This crosspiece ties the rear of a small outdoor robot's frame together and carries the back of its electronics shelf. Measure from the middle of its length. Four 20 x 20 posts with M5 threads in their tops stand under it at ±120 and ±320 mm. Two 20 x 20 shelf rails, also threaded M5 in their ends, butt against its front face at ±220. On top, two more 20 x 20 posts stand at ±120, each pressing with up to 100 N. The M5 feet of two electronics boxes rest at ±150 and ±290, and each box loads it with 60 N in a bump. A braking resistor with M5 ears at ±88 hangs below and gives off up to 120 W for long periods. Ten are needed a year.

The outer posts set the length: 640 mm between their centres plus half a bar at each end makes 660. I saw it from 20 x 20 slotted 6063 bar, which matches the posts. But it cannot shed the resistor's heat. Its outside, 4 x 20 x 660 mm or 0.053 m², gives still air about 10 W/m²K, or 0.53 W/K. Even if posts, rails and the resistor's own case double that, 120 W led into the bar would heat it by about 113 K, which burns a hand and can soften the boxes' ABS feet. So I ask the resistor's designer to build it onto a finned heat sink of 0.33 K/W: 20 upright fins, 150 high and 100 deep, on a back 200 wide. Their 0.6 m² sheds about 5 W/m²K, or 3 W/K, so 120 W warms the sink by 40 K. On a day of 35 °C that makes 75 °C, which still burns a hand, so I also ask for an open guard that keeps fingers off and lets air through. The whole, about 3 kg, hangs from this bar at ±88 on glass-fibre spacers 20 long, with its fins behind the bar and its guard leaning on the inner posts. The spacers and their two steel screws pass about 3 W; with some 2 W from the rising warm air, the bar warms by less than 10 K. The sink hangs behind the robot's battery, so it goes on after the battery and comes off by its two screws to let the battery out. The robot's model doesn't have the sink or its guard yet, and this bar must not go into use until both are fitted. Boxes and resistor hold to nuts in the slots, so their six screws need no holes and can shift if a box or the resistor changes.

Only the six frame joints are drilled. Four holes run down into the lower posts and two run forward into the shelf rails. Each is 5.5 mm with a 9 mm counterbore 7 deep. An M5 head is 5 high, so it lies 2 mm below the surface. At ±120 that is essential, because the upper posts stand right over the heads. The 13 mm left under each head lets an M5 x 25 screw reach 12 mm into the next bar. The upper posts sit directly above the lower ones, so the deck's weight does not bend this bar.

CAD program (CadQuery, mm):

```python
"""Shelf rear bar. z runs along it from one end, so the middle of its length is at z = 330; +X is up and +Y is forward."""

import cadquery as cq

CLEAR = {3: 3.4, 4: 4.5, 5: 5.5, 6: 6.6}
SINK = {3: 6.2, 5: 9}
BAR, BAR_CORNER, BAR_CORE = 20, 1, 4.2
HALF = BAR / 2
SLOT, LIP, SLOT_DEEP, SLOT_WIDE, SLOT_FLOOR = 6, 1.6, 6, 11, 5.8
BAR_SUNK = 7
Y_IN, Y_DECK, Y_OUT = 120, 220, 320

length = 2 * Y_OUT + BAR
middle = length / 2

bar = (
    cq.Workplane("XY")
    .box(BAR, BAR, length, centered=(True, True, False))
    .edges("|Z")
    .fillet(BAR_CORNER)
    .faces(">Z")
    .workplane()
    .hole(BAR_CORE)
)

side = [
    (HALF, SLOT / 2),
    (HALF - LIP, SLOT / 2),
    (HALF - LIP, SLOT_WIDE / 2),
    (HALF - SLOT_DEEP + (SLOT_WIDE - SLOT_FLOOR) / 2, SLOT_WIDE / 2),
    (HALF - SLOT_DEEP, SLOT_FLOOR / 2),
]
slot = (
    cq.Workplane("XY")
    .polyline(side + [(x, -y) for x, y in side[::-1]])
    .close()
    .extrude(length)
)
for i in range(4):
    bar = bar.cut(slot.rotate((0, 0, 0), (0, 0, 1), 90 * i))

top = cq.Workplane("YZ", origin=(HALF, 0, 0))
rear = cq.Workplane("XZ", origin=(0, -HALF, 0))
for face, places in ((top, (Y_OUT, Y_IN)), (rear, (Y_DECK,))):
    bar = (
        bar.copyWorkplane(face)
        .pushPoints([(0, middle + s * y) for s in (-1, 1) for y in places])
        .cboreHole(CLEAR[5], SINK[5], BAR_SUNK)
    )

result = bar
```
